Design the axle that joins a gearmotor's coupling to an overhung wheel on a small vehicle. Distances run outward from the middle between its two bearings, which have 8 mm bores, are 7 mm wide and have their centres at ±13.15 mm. The coupling's 8.03 mm bore spans -37.25 to -28.25, with an M5 set screw at -32.75; a retaining collar has an M4 set screw at -23.65. The wheel hub's 8.03 mm bore runs from 22.05 to 56.05, where it narrows to 6.5 mm, with an M5 set screw at 28.05. At worst the floor pushes up with 170 N at 68.05 while wheel and axle turn, and the motor gives up to 2.4 N m. Aquarium water may splash it. Four are needed a year.

Bending decides the material. At the outer bearing the moment is 170 x (68.05 - 13.15) = 9,330 N mm, which puts 186 MPa in an 8 mm shaft, and every turn reverses it. Torque adds only 24 MPa of shear. I take 420 stainless, hardened for that bending and for the set screws' points, and resistant to splashes.

It is turned, given its flats, hardened, then ground to 7.99 mm so that it slides through both bearings.

At 90 mm long it starts 0.8 mm inside the coupling and ends 2.5 mm short of the step in the hub's bore, so it can't hold the hub off its seat.

All three screws sit on flats 0.5 mm deep, where their burrs can't jam the bores. One flat, 17 mm from the inner end, serves coupling and collar and stops before the bearing. The other is 10 mm long, centred under the hub's screw. Both ends have 0.5 mm chamfers.

CAD program (CadQuery, mm):

```python
"""Short axle. Its inner end is at z = 0, 36.45 mm inward of the middle between the bearings; z runs outward, and the flats face +y."""

import cadquery as cq

LEAD_IN = 0.5
PITCH, BIG_HOLES = 19.05, 17
CHANNEL_LEN = (BIG_HOLES + 1) * PITCH
RAIL = CHANNEL_LEN / 2  # from the vehicle's centre to the middle between the bearings
OUTER_FACE = RAIL + PITCH
HUB_SCREW_AT = 6
BEARING_BORE = 8
AXLE_D = BEARING_BORE - 0.01
FLAT = 0.5
AXLE_FROM = 135
SHORT_AXLE = 90
AXLE_END_FLAT = 17
AXLE_HUB_FLAT = 10
HUB_FROM = OUTER_FACE + 3
HUB_FLAT_AT = HUB_FROM + HUB_SCREW_AT - AXLE_FROM

part = (
    cq.Workplane("XY")
    .cylinder(SHORT_AXLE, AXLE_D / 2, centered=(True, True, False))
    .edges("%CIRCLE")
    .chamfer(LEAD_IN)
)
for middle, flat in ((0, 2 * AXLE_END_FLAT), (HUB_FLAT_AT, AXLE_HUB_FLAT)):
    part = part.cut(
        cq.Workplane("XY")
        .box(AXLE_D, AXLE_D, flat)
        .translate((0, AXLE_D - FLAT, middle))
    )

result = part
```
